This frame stands upright behind the front mouldings of a laboratory chiller. Positions are (x from the centreline, height from the floor) in mm.

Three neighbours meet its rear face in one plane: the base pan at (0 and ±137, 82), the deck at (±137, 337), and the condenser with its fan, 4.5 kg, at (±120, 110 and 314). Crate shocks reach 3 g. Air enters fins 216 wide and 229 high, centred at (0, 212).

A 15 mm level tube comes through at x −70.5, heights 376 and 502. Controller plugs pass between x 8 and 120 at 505.

Side panels fix at (±149.5, 145 and 285), the top cover at (±100, 547). The grille clips on at (±139, 160.3 and 298.7), the bezel at (−138, 378 and 530); bezel screws sit at (138, 400), (138, 458), (40, 440).

Room: 315 wide, up to 557. Volume: 1,000 yearly.

Base pan, deck and condenser bring their own flanges to one plane, so a flat plate is enough: 1.5 mm DC01, laser-cut without a bend, then zinc-plated. Condenser and fan at 3 g pull with 4.5 × 3 × 9.81 = 132 N, or 33 N on each of four screws.

The air opening is 220 × 236 mm. It runs from the fins' lower edge to nearly 8 mm above them, with 2 mm to spare at each side. One slot of 33 × 184 mm passes both ends of the level tube with 9 mm free on either side. A window of 140 × 50 mm lets the controller's plugs through.

The 5 mm holes pass 4.2 mm tapping screws with play for scatter in the neighbours' bends. For the side panels, 5.4 mm holes take clinch nuts, because 1.5 mm of sheet would hold only two turns of an M4 thread. The grille's and bezel's spring clips sit in 8 mm holes.

The model, in CadQuery:

```python
"""Front frame."""

import cadquery as cq

BOTH = (-1, 1)
HEIGHT = 559
SKIN = 1.2
SHEET = 1.5
PLATE = 2
BASE_Z = 70
DECK_Z = 348
PANEL_HALF = 156.5
FLOOR_Z = BASE_Z + PLATE
AIR_HOLE, AIR_Z = (220, 236), 216  # the deck's front flange shuts the strip above the condenser
BOARD_HOLE, BOARD_HOLE_Z = (140, 50), 505
WIDE_M4 = 5
CLINCH_HOLE = 5.4
SIGHT_X = -70.5
SIGHT_HOLE = (33, 184)
SIGHT_HOLE_Z = 440.5
PANEL_X = 62.5
SLAT_Z = 130
SLAT_PITCH = 34.6
SLATS = 7
SLAT_RIDGE = 26
SLAT_ZS = [SLAT_Z + k * SLAT_PITCH for k in range(SLATS)]
GAP_ZS = [z - (SLAT_PITCH - SLAT_RIDGE) / 2 for z in SLAT_ZS]
COIL_Z = 212
COIL_HALF = 109

# hole places as (x, z) on the front face
BASE_SCREWS = [(x, BASE_Z + 12) for x in (-137, 0, 137)]
DECK_SCREWS = [(x, DECK_Z - 11) for x in (-137, 137)]
SIDE_X, SIDE_ZS = 149.5, (145, 285, 490)  # the side panels' screws; this frame takes the lower two heights
FRONT_SCREWS = [(s * SIDE_X, z) for s in BOTH for z in SIDE_ZS[:2]]
TOP_PINS = [(s * 100, 547) for s in BOTH]
BEZEL_SCREWS = [(138, 400), (138, 458), (40, 440)]
GRILLE_STUDS = [(s * 139, GAP_ZS[k]) for s in BOTH for k in (1, 5)]
BEZEL_STUDS = [(-138, z) for z in (378, 530)]  # clips, because the water tank close behind leaves a screwdriver no room
BALL_STUDS = GRILLE_STUDS + BEZEL_STUDS
COIL_SCREWS = [(s * (COIL_HALF + 11), COIL_Z + t * 102) for s in BOTH for t in BOTH]

frame = (
    cq.Workplane("XZ", origin=(0, SKIN, 0))
    .moveTo(0, (FLOOR_Z + HEIGHT - 3) / 2)
    .rect(2 * PANEL_HALF, HEIGHT - 3 - FLOOR_Z)
    .moveTo(0, AIR_Z)
    .rect(*AIR_HOLE)
    .moveTo(SIGHT_X, SIGHT_HOLE_Z)
    .rect(*SIGHT_HOLE)
    .moveTo(PANEL_X, BOARD_HOLE_Z)
    .rect(*BOARD_HOLE)
    .extrude(-SHEET)
    .edges("|Y")
    .fillet(2)
    .pushPoints(BASE_SCREWS + DECK_SCREWS + COIL_SCREWS)
    .hole(WIDE_M4)
    .pushPoints(BEZEL_SCREWS)
    .hole(6)
    .pushPoints(FRONT_SCREWS)
    .hole(CLINCH_HOLE)
    .pushPoints(BALL_STUDS)
    .hole(8)
    .pushPoints(TOP_PINS)
    .hole(4)
)

result = frame
```
